Two webs of corrugated board slide down a 40 degree slope into a machine, on four narrow guide strips. A crossbar supports the strips partway down.

From the bar's middle:
- The strips cross at 350 and 880 to either side. Each is held by an M4 screw square to the slope. M4 screws 56 to the left and right of each hold the lead-in that carries on below.
- Movable edge guides slide along the bar on a 60.4 mm round bore.
- The uprights' inner faces are 3,060 apart. A plug with a 3 mm flange, made to suit the bar, is welded into each end and bolted to the upright.
- Strips and board weigh up to 200 N on it.
- Dry and dusty; 60 a year.

The sliding edge guides call for a round bar of 60 mm. A solid one would weigh 68 kg; a tube with a 2 mm wall weighs under 9. Its own weight and the 200 N load, taken as spread evenly, bend it by about 3 mm over the span, with 21 MPa of stress, so a thicker wall would gain nothing that the board notices.

The tube is sawn to 3,054, which leaves 3 mm at each end for the plugs' flanges.

A 2 mm wall can't hold an M4 thread, and nobody can reach a nut in the middle of a 3 m tube. So there are twelve 6 mm holes for short blind rivet nuts, in four groups of three. They lie in one line along the tube, drilled in a jig. The plugs are welded in with that line turned square to the slope, and the bar is coated after welding.

The model, in build123d:

```python
"""Strip bar."""

from build123d import *

RIVET_HOLE = {4: 6, 5: 7, 6: 9}  # blind rivet nuts carry every thread in a thin wall
FRAME_X = 1555
UPRIGHT = (50, 80, 3, 6)
SPAN = FRAME_X - UPRIGHT[0] / 2
BAR_D = 60
BAR_WALL = 2
STRIP_X = (-880, -350, 350, 880)
FINGER_EAR = 56
WAY = {"X": (1, 0, 0), "Y": (0, 1, 0), "Z": (0, 0, 1)}
CUT = Mode.SUBTRACT


def across(axis, at):
    return {"X": Plane.YZ.offset(at), "Y": Plane.XZ.offset(-at), "Z": Plane.XY.offset(at)}[axis]


def prism(sketch, axis, lo, hi, mode=Mode.ADD):
    extrude(sketch.moved(across(axis, lo).location), hi - lo, dir=WAY[axis], mode=mode)


def rounds(axis, points, d, lo, hi, mode=Mode.ADD):
    with Locations(across(axis, (lo + hi) / 2)), Locations(*points):
        Cylinder(d / 2, abs(hi - lo), mode=mode)


def holes(axis, points, d, lo, hi):
    rounds(axis, points, d, lo, hi, CUT)


def ring(outside, bore):
    with BuildSketch() as sketch:
        Circle(outside / 2)
        Circle(bore / 2, mode=CUT)
    return sketch.sketch


STRIP_NUT_X = [x + dx for x in STRIP_X for dx in (-FINGER_EAR, 0, FINGER_EAR)]
d = BAR_D
nuts = STRIP_NUT_X

with BuildPart() as part:
    prism(ring(d, d - 2 * BAR_WALL), "X", 3 - SPAN, SPAN - 3)
    if nuts:
        holes("Z", [(x, 0) for x in nuts], RIVET_HOLE[4], 0, d / 2)

result = part.part
```
